- Second gear of a servo train, turning around a fixed post. Heights are from the deck, on the post's axis, in mm.
- Post: 6.6 across, top at 5.9, cut away on one side for the driving wheel. A 2 mm pin in its top carries the output pinion.
- Driving pinion: 11 teeth, module 0.3, 20 degrees, shift +0.4, axis 8.1 away, teeth from 1.5 to 4.1. The wheel fixed to it is 12.95 across, with its top at 1.5.
- On that same axis: a pinion 6.2 across from 4.1 to 7.9, then a 12.98 wheel above 7.9.
- Output: a pinion with a 3.00 spigot, 1.6 long, whose end rests on the post. It must turn with this gear.
- Keep 0.4 between overlapping wheels.
- Stall torque 0.08 N m; up to about 710 rpm; greased.
- Yearly need: 30,000.

The post stands where a flat wheel would have its centre, so the gear is a bell with teeth round its mouth. Centres of 8.1 mm at module 0.3 give 43 teeth, shifted -0.4 to match the pinion.

The toothed rim is 1.8 mm thick. It fits between the wheel below and the pinion above with 0.4 mm to each. The hub has 0.4 mm on both sides as well: its 7.4 mm hollow clears the post and its 9.2 mm outside clears the neighbouring pinion. That leaves a 0.9 mm wall. The 1.4 mm web has a 2.98 mm bore for the 3.00 mm spigot, which stands out 0.2 mm to rest on the post.

The teeth carry 0.08 / 0.00645 = 12 N. Brass is quick to turn hollow and hob, and I accept that its flanks may bed in at full stall.

The part in build123d (millimetres):

```python
"""Wheel 2. A bell that covers the post, toothed round its mouth. z = 0 at the mouth, 1.9 above the deck"""

import math
from collections import namedtuple
from build123d import *

LEAD_IN = 0.3
Gear = namedtuple("Gear", "module teeth shift tip_d")
WHEEL_2 = Gear(0.3, 43, -0.4, 13.26)
PRESSURE_ANGLE, BACKLASH = 20, 0.02
BORE_CHAMFER = 0.2
WHEEL_2_T = 1.8
WHEEL_2_BORE = 2.98
BELL_D, BELL_BORE, BELL_H, BELL_WEB = 9.2, 7.4, 5.6, 1.4  # raised hub of gear 2
UP = (Align.CENTER, Align.CENTER, Align.MIN)
DOWN = (Align.CENTER, Align.CENTER, Align.MAX)


def polar(radius, angle):
    return radius * math.cos(angle), radius * math.sin(angle)


def toothed(gear):
    """The outline of an involute gear, one tooth centred on +x."""
    alpha = math.radians(PRESSURE_ANGLE)
    pitch_r = gear.module * gear.teeth / 2
    base_r, tip_r = pitch_r * math.cos(alpha), gear.tip_d / 2
    root_r = pitch_r + gear.module * (gear.shift - 1.25)
    thickness = gear.module * (math.pi / 2 + 2 * gear.shift * math.tan(alpha)) - BACKLASH

    def half_angle(radius):
        roll = math.acos(min(base_r / radius, 1))
        return thickness / (2 * pitch_r) + math.tan(alpha) - alpha - math.tan(roll) + roll

    foot_r = max(base_r, root_r)
    radii = [foot_r + (tip_r - foot_r) * (k / 4) ** 1.5 for k in range(5)]
    step = 2 * math.pi / gear.teeth
    with BuildLine() as tooth:
        for side in (-1, 1):
            Spline([polar(r, side * half_angle(r)) for r in radii])
            if root_r < foot_r:
                Line([polar(r, side * half_angle(foot_r)) for r in (root_r, foot_r)])
        ThreePointArc([polar(tip_r, side * half_angle(tip_r)) for side in (-1, 0, 1)])
        ThreePointArc([polar(root_r, a) for a in (half_angle(foot_r), step / 2, step - half_angle(foot_r))])
    with BuildSketch() as outline:
        make_face([edge.rotate(Axis.Z, 360 * k / gear.teeth) for k in range(gear.teeth) for edge in tooth.edges()])
    return outline.sketch


with BuildPart() as bell:
    extrude(toothed(WHEEL_2), WHEEL_2_T)
    Cylinder(BELL_D / 2, BELL_H, align=UP)
    chamfer(bell.edges().group_by(Axis.Z)[-1], LEAD_IN)
    Cylinder(BELL_BORE / 2, BELL_H - BELL_WEB, align=UP, mode=Mode.SUBTRACT)
    Hole(WHEEL_2_BORE / 2)
    with Locations((0, 0, BELL_H)):
        Cone(WHEEL_2_BORE / 2, WHEEL_2_BORE / 2 + BORE_CHAMFER, BORE_CHAMFER, align=DOWN, mode=Mode.SUBTRACT)

result = bell.part
```
